Between motor and cranks in a flapping-wing robot sits one intermediate shaft. Please design the gear on it.

It takes drive from a brass pinion: 12 teeth, module 0.3, 20° pressure angle, profile shift +0.3, centre distance 10.26 mm. It drives an acetal crank gear: 54 teeth, module 0.4, no shift, centre distance 13.32 mm. The whole train must reduce 21:1.

Heights from the frame's top: pinion −2.3 to 0.7, crank gear 1.5 to 5.5, top of the bearing under this gear −2.1. A second crank gear, level with the first, passes its rim over the pinion. The gear turns with a 2 mm steel pin.

The cranks need up to 160 mN·m, and the motor reaches 25,200 rpm. The teeth are greased; rooms may be humid. Volume is 400 a year, and there is tooling money for this part.

The ratio and centres give 56 teeth at module 0.3 and 12 at module 0.4. I mould both in one piece, in PA6, which runs well against brass and acetal.

Twelve teeth would be undercut, so the small gear has a +0.3 shift, which also fits the 13.32 mm centres. The wheel has −0.3 to match its pinion; the 0.06 mm left in that centre distance is room for nylon to swell.

At peak the small gear passes 160 / 10.8 = 15 N over 4 mm of face. Sharp corners at its tooth roots would leave the tooth only 0.62 mm thick there. With the load at the tip, 12.4 N bends the tooth 0.88 mm above the root: 6 × 12.4 × 0.88 / (4 × 0.62²) = 43 MPa, before the corner's notch effect, and damp PA6 yields at about 45 MPa. That is too weak, so these roots have a 0.15 mm radius. The weakest section is then 0.66 mm thick and 0.79 mm below the load: 6 × 12.4 × 0.79 / (4 × 0.66²) = 34 MPa, before what is left of the notch effect. The crank gear's tips clear the radius by 0.02 mm. The small gear is 5 mm long, so it covers the crank gear fully. The wheel is 2 mm wide and stays 1 mm below the crank gear.

The wheel is dished to a 1 mm web, which keeps the moulding even. A 4 mm hub stands 0.5 mm below it, so that only the hub meets the bearing's inner ring. The 1.95 mm bore presses on the pin over 6.9 mm, between its lead-ins.

The model, in build123d:

```python
"""Compound gear. Origin on the wheel's lower face, 1.5 mm below the frame's top."""

import math
from build123d import *

LEAD_IN = 0.3
MOULDED_BORE = 1.95
FAST_MODULE = 0.3
WHEEL_TEETH = 56
SLOW_MODULE = 0.4
IDLER_TEETH = 12
SHIFT, BACKLASH, WHEEL_BACKLASH = 0.3, 0.05, 0.08
WHEEL_WIDTH = 2
IDLER_WIDTH = 5
IDLER_ROOT_R = 0.15  # strengthens the small gear's teeth, and clears the crank gear's tips
GEAR_HUB_D = 4
GEAR_HUB_RISE = 0.5
GEAR_RIM_D = 14.2
GEAR_WEB = 1
ON_FLOOR = (Align.CENTER, Align.CENTER, Align.MIN)
CUT = Mode.SUBTRACT


def polar(start, length, angle):
    return start[0] + length * math.cos(math.radians(angle)), start[1] + length * math.sin(math.radians(angle))


def post(d, z0, z1, at=(0, 0), mode=Mode.ADD):
    with Locations((*at, z0)):
        Cylinder(d / 2, z1 - z0, align=ON_FLOOR, mode=mode)


def bore(d, z0, z1, at=(0, 0), lead=LEAD_IN):
    """An upright hole with a lead-in at both mouths."""
    post(d, z0, z1, at, CUT)
    with Locations(Pos(*at, z0), Pos(*at, z1) * Rot(180, 0, 0)):
        Cone(d / 2 + lead, d / 2, lead, align=ON_FLOOR, mode=CUT)


def gear(module, teeth, z=0, shift=0, backlash=BACKLASH, phase=0, addendum=1, round_root=False, root_radius=0):
    """The outline of a 20 degree involute gear, with a tooth at the angle phase."""
    pitch, pressure = module * teeth / 2, math.radians(20)
    base, tip, root = pitch * math.cos(pressure), pitch + module * (addendum + shift), pitch - module * (1.25 - shift)
    thickness = module * (math.pi / 2 + 2 * shift * math.tan(pressure)) - backlash

    def flank(r, middle, hand):
        roll = math.acos(min(base / r, 1))
        return polar((0, 0), r, middle + hand * math.degrees(thickness / 2 / pitch + math.tan(pressure) - pressure - math.tan(roll) + roll))

    start = base if base > root + 0.02 else root
    with BuildSketch(Plane.XY.offset(z)) as outline:
        with BuildLine():
            for k in range(teeth):
                middle = phase + k * 360 / teeth
                for hand in (-1, 1):
                    ThreePointArc(*(flank(r, middle, hand) for r in (start, (start + tip) / 2, tip)))
                    if start > root and not round_root:
                        Line(flank(root, middle, hand), flank(start, middle, hand))
                Line(flank(tip, middle, -1), flank(tip, middle, 1))
                if round_root:
                    ThreePointArc(flank(start, middle, 1), polar((0, 0), root, middle + 180 / teeth), flank(start, middle + 360 / teeth, -1))
                else:
                    Line(flank(root, middle, 1), flank(root, middle + 360 / teeth, -1))
        make_face()
        if root_radius:
            fillet([v for v in outline.vertices() if math.hypot(v.X, v.Y) < root + 0.01], root_radius)
    return outline.sketch


with BuildPart() as compound:
    extrude(gear(FAST_MODULE, WHEEL_TEETH, shift=-SHIFT, backlash=WHEEL_BACKLASH), WHEEL_WIDTH)
    post(GEAR_RIM_D, 0, WHEEL_WIDTH - GEAR_WEB, mode=CUT)
    post(GEAR_HUB_D, -GEAR_HUB_RISE, WHEEL_WIDTH - GEAR_WEB)
    extrude(gear(SLOW_MODULE, IDLER_TEETH, WHEEL_WIDTH, SHIFT, root_radius=IDLER_ROOT_R), IDLER_WIDTH)
    bore(MOULDED_BORE, -GEAR_HUB_RISE, WHEEL_WIDTH + IDLER_WIDTH)

result = compound.part
```
